Under the plastic roof of a delivery robot's locker box we need a part that ties the top of the box together and holds the roof with no fastener in sight. From the point midway between the box's two cross walls, with the front toward -y, it lies on these walls, which have M4 threads at (±140, ±254). The outer cover, 427 x 587 mm inside, reaches from y -298.5 to y 288.5; its front is bowed to a radius of 1898.5 mm, and its corners are rounded to 20.5 mm. It has M4 threads at (±195.5, ±150). The roof has ten headed studs, with 5 mm necks and 12 mm heads, at (±70, ±271), (±187, ±200) and (±187, 0); it can be slid 10 mm sideways, and in the heat it grows by about 0.8 mm at each end. Two M4 screws, turned up from below at (±100, 272), will lock it. A 280 x 176 mm screen centred at y 30 hangs into this level, along with leads. 100 a year.

A flat 2 mm plate of 5052 does all of this by its holes alone, so it is laser-cut and needs no bends. It measures 424 x 584 mm, 1.5 mm clear of the cover all round. A 330 x 464 mm window lets the screen and the leads through and leaves a band that reaches every fixing.

The studs drop through 13 mm holes, then slide 10 mm along 7 mm slots that their heads can't pass. The slots leave 1 mm on each side of the necks, so the roof can grow without buckling.

At (±100, 272) clinched M4 nuts take the locking screws, whose tips then keep the roof from sliding back.

For the cover the rear screws have 5.5 mm holes with play. The front two have slots only 4.2 mm wide fore and aft, which set the cover's position in that direction.

The part in FreeCAD (millimetres):

```python
"""Roof frame."""

import math
import FreeCAD as App
import Part
from FreeCAD import Vector

BOX_HALF = 215
BOX_FRONT = -300
BOX_REAR = 290
BOX_R = 22
BOX_BOW = 1900
SKIN_T = 1.5
RIVET_Y = 254
FOOT_RIVETS = (-140, 140)
SKIN_GAP = 1.5
SKIN_BRACKET = (18, 26)
BRACKET_Y = 150
ROOF_STUDS, ROOF_SCREWS = [(s * x, y) for s in (-1, 1) for x, y in ((70, -271), (187, -200), (187, 0), (187, 200), (70, 271))], [(-100, 272), (100, 272)]
KEYHOLE = (13, 7)
ROOF_SLIDE = 10
CLEAR = {3: 3.4, 4: 4.5, 5: 5.5, 6: 6.6, 8: 9}
CLINCH = {3: (4.2, 6.3, 1.5), 4: (5.4, 7.9, 2), 6: (8.7, 11, 4), 8: (10.5, 12.7, 5.5)}  # hole, body, height


def sin(angle):
    return math.sin(math.radians(angle))


def cos(angle):
    return math.cos(math.radians(angle))


def polar(r, angle, x=0, y=0):
    return Vector(x + r * cos(angle), y + r * sin(angle), 0)


def corners(width, length, x=0, y=0):
    return [(x + i * width / 2, y + j * length / 2) for i in (-1, 1) for j in (-1, 1)]


def cut(d, spots):
    """Round holes."""
    return [Part.makeCylinder(d / 2, RING_T + 2, Vector(x, y, -1)) for x, y in spots]


def slots(length, width, spots):
    """Slots along x; length is between the end centres."""
    a, r = length / 2, width / 2
    wire = Part.Wire([
        Part.LineSegment(Vector(-a, -r, -1), Vector(a, -r, -1)).toShape(),
        Part.Arc(Vector(a, -r, -1), Vector(a + r, 0, -1), Vector(a, r, -1)).toShape(),
        Part.LineSegment(Vector(a, r, -1), Vector(-a, r, -1)).toShape(),
        Part.Arc(Vector(-a, r, -1), Vector(-a - r, 0, -1), Vector(-a, -r, -1)).toShape(),
    ])
    slot = Part.Face(wire).extrude(Vector(0, 0, RING_T + 2))
    return [slot.translated(Vector(x, y, 0)) for x, y in spots]


SKIN_FLAT = 4  # straight between the bow and each corner


def box_plan(inset=0):
    """The bow runs over a short straight into each front corner."""
    r, bow, x = BOX_R - inset, BOX_BOW - inset, BOX_HALF - BOX_R
    turn = math.degrees(math.asin((x - SKIN_FLAT) / (BOX_BOW - BOX_R)))
    bow_end = polar(bow, turn - 90, 0, BOX_FRONT + BOX_BOW)
    corner = bow_end + polar(SKIN_FLAT / cos(turn), turn)
    centre, rear = corner - polar(r, turn - 90), BOX_REAR - BOX_R
    across = lambda p: Vector(-p.x, p.y, 0)
    edges = [
        Part.Arc(across(bow_end), Vector(0, BOX_FRONT + inset, 0), bow_end).toShape(),
        Part.LineSegment(Vector(-x, rear + r, 0), Vector(x, rear + r, 0)).toShape(),
    ]
    for side in (lambda p: p, across):
        edges += [
            Part.LineSegment(side(bow_end), side(corner)).toShape(),
            Part.Arc(side(corner), side(centre + polar(r, -45)), side(centre + Vector(r, 0, 0))).toShape(),
            Part.LineSegment(side(centre + Vector(r, 0, 0)), side(Vector(x + r, rear, 0))).toShape(),
            Part.Arc(*(side(polar(r, a, x, rear)) for a in (0, 45, 90))).toShape(),
        ]
    return Part.Face(Part.Wire(Part.sortEdges(edges)[0]))


FEET = [(x, e * RIVET_Y) for e in (-1, 1) for x in FOOT_RIVETS]
BRACKET_SCREWS = corners(2 * (BOX_HALF - SKIN_T - SKIN_BRACKET[0]), 2 * BRACKET_Y)


def skin_holes(screws):
    """Holes for the cover's screws; the front pair are close slots, which set the cover fore and aft on this plate within 0.1."""
    holes = cut(CLEAR[5], [(x, y) for x, y in screws if y > 0])
    return holes + slots(CLEAR[5] + 0.5 - 4.2, 4.2, [(x, y) for x, y in screws if y < 0])


RING_T = 2
RING_WINDOW = (330, 464)

frame = box_plan(SKIN_T + SKIN_GAP).extrude(Vector(0, 0, RING_T))

window = Part.makeBox(*RING_WINDOW, RING_T + 2, Vector(-RING_WINDOW[0] / 2, -RING_WINDOW[1] / 2, -1))
window = window.makeFillet(20, [e for e in window.Edges if e.BoundBox.ZLength > 1])

holes = [window]
holes += cut(CLEAR[4], FEET)
holes += skin_holes(BRACKET_SCREWS)
holes += cut(CLINCH[4][0], ROOF_SCREWS)
holes += cut(KEYHOLE[0], [(x + ROOF_SLIDE, y) for x, y in ROOF_STUDS])
holes += slots(ROOF_SLIDE, KEYHOLE[1], [(x + ROOF_SLIDE / 2, y) for x, y in ROOF_STUDS])
for hole in holes:
    frame = frame.cut(hole)

result = frame.removeSplitter()
Part.show(result)
```
